Five milling tools stand tip down in a store beside the work, and the spindle sets them in and lifts them out from above. Each needs one of these sleeves, 5,000 a year.

Datum: floor of the sleeve's recess in the support; heights upward, mm.
- Recess: 15 across, 3 deep, 17 from the next. Below it a 4.1 guide keeps the shank upright.
- A plate lies on the support from 3 to 4.5, with a 13.7 hole round the sleeve, and must hold it down.
- Tool: shank 4 across; stop ring 10 across, to rest at height 5.
- A rubber ring, 3.5 inside and 2 thick, grips the shank below the stop ring and must stay in place.
- Slight errors of the spindle's position must not jam a tool.
- Push: up to 20 N.
- Abrasive dust, brushed out daily; sleeves must be replaceable.

At 5,000 a year a small round part suits a bar lathe, so the sleeve is turned from free-cutting steel and blackened. Steel also stands the rubbing of stop rings in abrasive dust better than aluminium.

The foot is a flange, 14.94 mm across and 3 mm high. It fills the recess, and the plate's 13.7 mm hole overlaps it by 0.6 mm all round. So the sleeve needs no screw of its own. Above the flange it is 13 mm across and 11.5 mm high in all.

The 10.5 mm bore takes the stop ring, which rests on a floor at 5 mm. Two funnels lead the tool in: the upper opens to 12.1 mm, the lower to 5.9 mm, so a shank may arrive 0.9 mm off centre. The shank's hole is 4.3 mm, wider than the guide below, which is left to do the guiding.

A recess in the underside, 7.4 mm across and 2.4 mm deep, traps the rubber ring against the support and squeezes it lightly inward.

The model, in CadQuery:

```python
"""Tool pocket."""

import cadquery as cq

POCKET_D, POCKET_H, POCKET_BORE, POCKET_FLOOR, SHANK_HOLE = 13, 11.5, 10.5, 5, 4.3  # for 4 mm shanks
FUNNEL_W, FUNNEL_H = 0.8, 1.4  # lead-in for the stop ring, and again for the shank
RIM_D, RIM_H, GRIP_D, GRIP_H, POCKET_PLAY = 15, 3, 7.4, 2.4, 0.06


def turned(profile):
    """A body of revolution about z from its (diameter, z) corners."""
    points = [(d / 2, z) for d, z in profile]
    return cq.Workplane("XZ").polyline(points).close().revolve(360, (0, 0), (0, 1))


rim = RIM_D - POCKET_PLAY
sleeve = turned([
    (GRIP_D, 0), (rim, 0), (rim, RIM_H), (POCKET_D, RIM_H), (POCKET_D, POCKET_H),
    (POCKET_BORE + 2 * FUNNEL_W, POCKET_H), (POCKET_BORE, POCKET_H - FUNNEL_H), (POCKET_BORE, POCKET_FLOOR),
    (SHANK_HOLE + 2 * FUNNEL_W, POCKET_FLOOR), (SHANK_HOLE, POCKET_FLOOR - FUNNEL_H), (SHANK_HOLE, GRIP_H),
    (GRIP_D, GRIP_H),
])

result = sleeve
```
